Oil at up to 4 MPa passes through this still sleeve into a steel journal of 78.93 mm turning at 7,000 rpm. With z = 0 at its rear face, it holds a 95 x 10 mm bearing at the rear and a 100 x 10 mm bearing that ends at z = 55; the front one must float. The journal's oil holes lie at z = 21.5 and 33.5 mm, and the ports of the surrounding 114 mm housing bore at the same stations. At 3 MPa and 50 °C about 2.3 L/min may leak, and it must reach a sump below through housing openings behind z = 13.5 and from z = 43 to 56. The sump breathes through a vent in the top of the housing bore, at z = 10.5 mm. Four M5 screws on 105 mm and a 4 mm pin at 70° enter from the rear, where a cover drains at 13 mm to each side of centre. Oil reaches 60 °C. The yearly quantity is 3,000.

Leak grows with the cube of the play, so the sleeve must expand like the steel journal. Ductile iron does, and it is turned from cast tube. Bore and bearing pockets are ground in one holding, which keeps their axes within 0.01 mm.

The bore is 79 mm, for 0.07 mm of play. Two inner grooves, 6.5 mm wide, leave a 4.5 mm land between them and about 4 mm outside each. Radial holes of 4.5 mm join them to 5 mm grooves outside, parted by three O-rings.

Beside each bearing a 4.5 mm gallery takes the leak. Two slots, 6 by 18.5 mm, drain each gallery downward, and two milled basins deepen the rear one so that oil runs off at standstill. Notches in the rear face take the cover's oil. The front pocket is 0.3 mm deeper than its bearing, which lets it float.

The model, in build123d:

```python
"""Sleeve. Its axis is z, the sump below lies toward -y, and angles count from +x toward +y."""

import math
from build123d import *

BREAK, CHAMFER = 0.3, 0.5
GLAND = {1: (0.8, 1.4), 1.5: (1.2, 2), 2: (1.6, 2.7), 2.5: (2.1, 3.2), 3: (2.5, 3.7), 3.5: (2.9, 4.3)}  # O-ring cord: groove's depth and width
M5 = (5, 0.8)
RING_T = 10
RING_SCREW_CIRCLE = 105
LIP_T = 4
REAR_BEARING, FRONT_BEARING, BEARING_W = (75, 95, 31), (80, 100, 33), 10  # bore, outside, balls
BEARING_FLOAT = 0.3
REAR_POCKET, FRONT_POCKET = REAR_BEARING[1], FRONT_BEARING[1]
DOWEL_D = 4
DOWEL_DEPTH = 9.5
SLEEVE_DOWEL_ANGLE = 70
SLEEVE_D, SLEEVE_PLAY, JOURNAL_D, WEB = 114, 0.15, 79, 35
SLEEVE_L = WEB + 2 * BEARING_W
SLEEVE_VENT_D, SLEEVE_VENT_W = 111.6, 3.5  # air passes round this groove from the sump to the breather
SPILL_W, SPILL_UNDER = 4.5, 4  # a gallery beside each bearing, this much under its outside
OIL_PITCH, OIL_W, INNER_OIL_W, MIDDLE_LAND, OIL_DEPTH, OIL_FEED = 12, 5, 6.5, 4.5, 2.5, 4.5
SLEEVE_SEAL_PITCH, SLEEVE_CORD = 11.4, 2
SPILL_SLOT_W, SPILL_SLOT_DEPTH, SPILL_Z, SPILL_ENDS = 6, 18, 10.5, (7.5, 20)  # two slots lead from each gallery to the sump
BASIN_D, BASIN_CIRCLE, BASIN_ANGLES, BASIN_Z, BASIN_W = 64, 44, (225, 315), 8, 6  # two basins deepen the rear gallery toward its slots, so that the oil runs off by its weight when the rotor stands
NOTCH_R, NOTCH_DEPTH = 57.5, 6  # two notches lead from the cover's drain slots to the sump
SLEEVE_TAPPED = 8.7
COVER_FLANGE = 4
COVER_SLOT_W = 16
COVER_SLOT_OFFSET = 13
HOUSING_AT = RING_T
SLEEVE_AT = HOUSING_AT + LIP_T + COVER_FLANGE
PUSH_AT, PULL_AT = (SLEEVE_AT + (SLEEVE_L + way * OIL_PITCH) / 2 for way in (-1, 1))  # the rear and the front port, counted like SLEEVE_AT from 18 mm behind the sleeve


def on_circle(diameter, angles):
    return [(diameter / 2 * math.cos(math.radians(a)), diameter / 2 * math.sin(math.radians(a))) for a in angles]


RING_SCREWS = on_circle(RING_SCREW_CIRCLE, range(0, 360, 90))
SLEEVE_DOWEL = on_circle(RING_SCREW_CIRCLE, [SLEEVE_DOWEL_ANGLE])
SPILL_SLOTS = [[(side * x, z) for x in SPILL_ENDS] for z in (SPILL_Z, SLEEVE_L - SPILL_Z) for side in (-1, 1)]
BASINS = on_circle(BASIN_CIRCLE, BASIN_ANGLES)
NOTCHES = [(side * COVER_SLOT_OFFSET, -math.sqrt(NOTCH_R**2 - COVER_SLOT_OFFSET**2)) for side in (-1, 1)]
REAR = (0, 0, -1)


def contours(outside, inside):
    """Both sides of a turned piece as (diameter, z) from rear to front. A corner's third value is its chamfer: one size, or (before, after)."""
    ring = [*outside, *((*c[:2], *(s[::-1] if isinstance(s, tuple) else s for s in c[2:])) for c in inside[::-1])]
    points = [Vector(c[0] / 2, c[1]) for c in ring]
    sides = [], []
    for k, (corner, here) in enumerate(zip(ring, points)):
        cut = [here]
        if len(corner) > 2:
            sizes = corner[2] if isinstance(corner[2], tuple) else (corner[2], corner[2])
            cut = [here + (to - here).normalized() * size for to, size in zip((points[k - 1], points[(k + 1) % len(ring)]), sizes)]
        sides[k >= len(outside)].extend((2 * p.X, p.Y) for p in cut)
    return sides[0], sides[1][::-1]


def half_section(outside, inside, outer=(), inner=(), roots=()):
    """The sketch that is turned about z, with its outer and inner grooves as (root diameter, middle, width) and its fillets as (diameter, z, radius)."""
    skin, bore = contours(outside, inside)
    with BuildSketch(Plane.XZ) as sketch:
        Polygon(*[(d / 2, z) for d, z in skin + bore[::-1]], align=None)
        for d, z, radius in roots:
            fillet(corners_at(sketch, (d / 2, z)), radius)
        for grooves, side in ((outer, Align.MIN), (inner, Align.MAX)):
            for root, middle, width in grooves:
                with Locations((root / 2, middle)):
                    Rectangle(root, width, align=(side, Align.CENTER), mode=Mode.SUBTRACT)
    return sketch.sketch


def outer_gland(bore, middle, cord):
    return bore - 2 * GLAND[cord][0], middle, GLAND[cord][1]


def mouths(points, out):
    """Places on a face that looks toward out."""
    return [Plane(origin=p, z_dir=out).location for p in points]


def level(spots, z, out):
    return mouths([(x, y, z) for x, y in spots], out)


def drilled_for(thread, depth):
    """How deep the tap drill goes."""
    return depth + 1.5 * thread[1] + 0.3


def tapped_hole(thread, depth, drilled=None):
    Hole(thread[0] / 2, depth)
    Hole((thread[0] - thread[1]) / 2, drilled or drilled_for(thread, depth))


def corners_at(sketch, *places):
    return [v for v in sketch.vertices() if any((Vector(v) - Vector(p)).length < 1e-6 for p in places)]


OIL_GROOVES_Z = PUSH_AT - SLEEVE_AT, PULL_AT - SLEEVE_AT
SLEEVE_SEALS = [SLEEVE_L / 2 + k * SLEEVE_SEAL_PITCH for k in (-1, 0, 1)]
SLEEVE_OUTSIDE = [(SLEEVE_D - SLEEVE_PLAY, 0, CHAMFER), (SLEEVE_D - SLEEVE_PLAY, SLEEVE_L, CHAMFER)]
FRONT_SHOULDER = BEARING_W + WEB - BEARING_FLOAT
SLEEVE_INSIDE = [(REAR_POCKET, 0, CHAMFER), (REAR_POCKET, BEARING_W), (REAR_BEARING[1] - SPILL_UNDER, BEARING_W), (REAR_BEARING[1] - SPILL_UNDER, BEARING_W + SPILL_W),
                 (JOURNAL_D, BEARING_W + SPILL_W, BREAK), (JOURNAL_D, BEARING_W + WEB - SPILL_W, CHAMFER), (FRONT_BEARING[1] - SPILL_UNDER, BEARING_W + WEB - SPILL_W),
                 (FRONT_BEARING[1] - SPILL_UNDER, FRONT_SHOULDER), (FRONT_POCKET, FRONT_SHOULDER), (FRONT_POCKET, SLEEVE_L, CHAMFER)]
SLEEVE_GLANDS = [outer_gland(SLEEVE_D, z, SLEEVE_CORD) for z in SLEEVE_SEALS]
SLEEVE_VENT = (SLEEVE_VENT_D, BEARING_W + SLEEVE_VENT_W / 2, SLEEVE_VENT_W)
SLEEVE_OUTER_OIL = [(SLEEVE_D - 2 * OIL_DEPTH, z, OIL_W) for z in OIL_GROOVES_Z]
SLEEVE_INNER_OIL = [(JOURNAL_D + 2 * OIL_DEPTH, (SLEEVE_L + k * (MIDDLE_LAND + INNER_OIL_W)) / 2, INNER_OIL_W) for k in (-1, 1)]

with BuildPart() as part:
    revolve(half_section(SLEEVE_OUTSIDE, SLEEVE_INSIDE, [SLEEVE_VENT, *SLEEVE_GLANDS, *SLEEVE_OUTER_OIL], SLEEVE_INNER_OIL), axis=Axis.Z)
    with Locations(*level(RING_SCREWS, 0, REAR)):
        tapped_hole(M5, SLEEVE_TAPPED)
    with Locations(*level(SLEEVE_DOWEL, 0, REAR)):
        Hole(DOWEL_D / 2, DOWEL_DEPTH)
    with Locations(*mouths([(0, 0, z) for z in OIL_GROOVES_Z], (1, 0, 0))):
        Hole(OIL_FEED / 2)
    with BuildSketch(Plane.XY.offset(BASIN_Z)), Locations(*BASINS):
        Circle(BASIN_D / 2)
    extrude(amount=BASIN_W, mode=Mode.SUBTRACT)
    with BuildSketch(Plane.XZ.offset(SLEEVE_D / 2)):
        for start, end in SPILL_SLOTS:
            SlotCenterPoint((Vector(start) + Vector(end)) / 2, end, SPILL_SLOT_W)
    extrude(amount=-SPILL_SLOT_DEPTH, mode=Mode.SUBTRACT)
    with Locations(*level(NOTCHES, 0, REAR)):
        Hole(COVER_SLOT_W / 2, NOTCH_DEPTH)

result = part.part
```
